- The job: close the top of a gas-tight welded cabinet and cover the doors' thickness at the front.
- Datum: middle of the width x = 0, rear face y = 0, upper edge of the walls z = 0.
- Side walls: bare edges 1 mm thick at z = 0, outer faces at x = ±600, y = 0 to 650.
- Back wall: a flat flange at z = 0, from y = 0 to 20.
- Side rails: a flat flange at z = 0 inside each side wall, x = ±578 to ±599, y = 22 to 628, to be welded to the roof.
- Door faces: y = 678; their upper edges are 7.5 mm below z = 0.
- Upper hinge brackets: 0.4 mm below z = 0, x = ±450 to ±600, y = 650 to 678.
- A flat strip, 1163 mm wide, closes the underside of the overhang from y = 630 to 677, with its lower face at z = 0.
- Two stiffeners, 18 mm high and 1130 mm long, are welded under the roof sheet and must stay above z = 0.
- Inside pressure 19 Pa, upwards. 300 a year.

A flat lid would leave the stiffeners no room above the walls' edges, so I make the roof a shallow tray turned upside down. It is 1 mm DC01, laser cut and folded, 1200 x 677 mm. The gas lifts it with only about 15 N (19 Pa on 0.81 m²), so pressure doesn't set the thickness.

The tray is 22 mm high, so the 18 mm stiffeners under its sheet end 3 mm above the walls' edges.

Only the two side flanges turn in again, by 18 mm. These lips reach in over the side walls' edges, where the weld fills the groove under the bend, and lie on the side rails' flanges. They end 0.5 mm from the closing strip, so that gap can be welded too. The welds under the overhang are ground flush, as the hinge brackets lie only 0.4 mm below. The rear flange needs no lip, since it stands on the back's own flange. The front flange ends flush with the doors. The four corners are relieved for bending and welded shut.

CAD program (CadQuery, mm):

```python
"""Top, drawn upside down: the roof's outer face lies on z = 0, and the flanges rise toward +z.
The origin is the middle of the roof. In the cabinet it lies at y = 339.5, 22 above the walls' edges."""

import cadquery as cq

T = 1
BEND_R, RELIEF = 0.8, 2.5 * T  # inside radius, in thicknesses; from a bend's outer face to the end of its relief
WIDTH = 1200
DEPTH = 650
DOOR_T, DOOR_GAP = 20, 8  # the gasket fills the gap
FRONT = DEPTH + DOOR_GAP + DOOR_T
TOP_H, TOP_LIP = 22, 18

w = WIDTH
d = FRONT - T
h = TOP_H
lip = TOP_LIP

STANDING = (True, True, False)
outer_r = (BEND_R + 1) * T

# A C with lips along the sides
sides = (
    cq.Workplane("XY")
    .box(w, d - 2 * RELIEF, h, centered=STANDING)
    .edges("|Y")
    .fillet(outer_r)
    .faces("|Y")
    .shell(-T)
    .cut(cq.Workplane("XY").workplane(offset=h / 2).box(w - 2 * lip, d, h, centered=STANDING))
)

# A U along the front and back
front_back = (
    cq.Workplane("XY")
    .box(w - 2 * RELIEF, d, h, centered=STANDING)
    .edges("|X and <Z")
    .fillet(outer_r)
    .faces("|X or >Z")
    .shell(-T)
)

# between the reliefs the flanges nearly meet
flange_h = h - 2 * RELIEF
flanges = (
    cq.Workplane("XY", origin=(0, 0, RELIEF))
    .rect(w, d)
    .rect(w - 2 * T, d - 2 * T)
    .extrude(flange_h)
    .cut(
        cq.Workplane("XY", origin=(0, 0, RELIEF))
        .rarray(w, d, 2, 2)
        .rect(2.4 * T, 2.4 * T)
        .extrude(flange_h)
    )
)

result = sides.union(front_back).union(flanges)
```
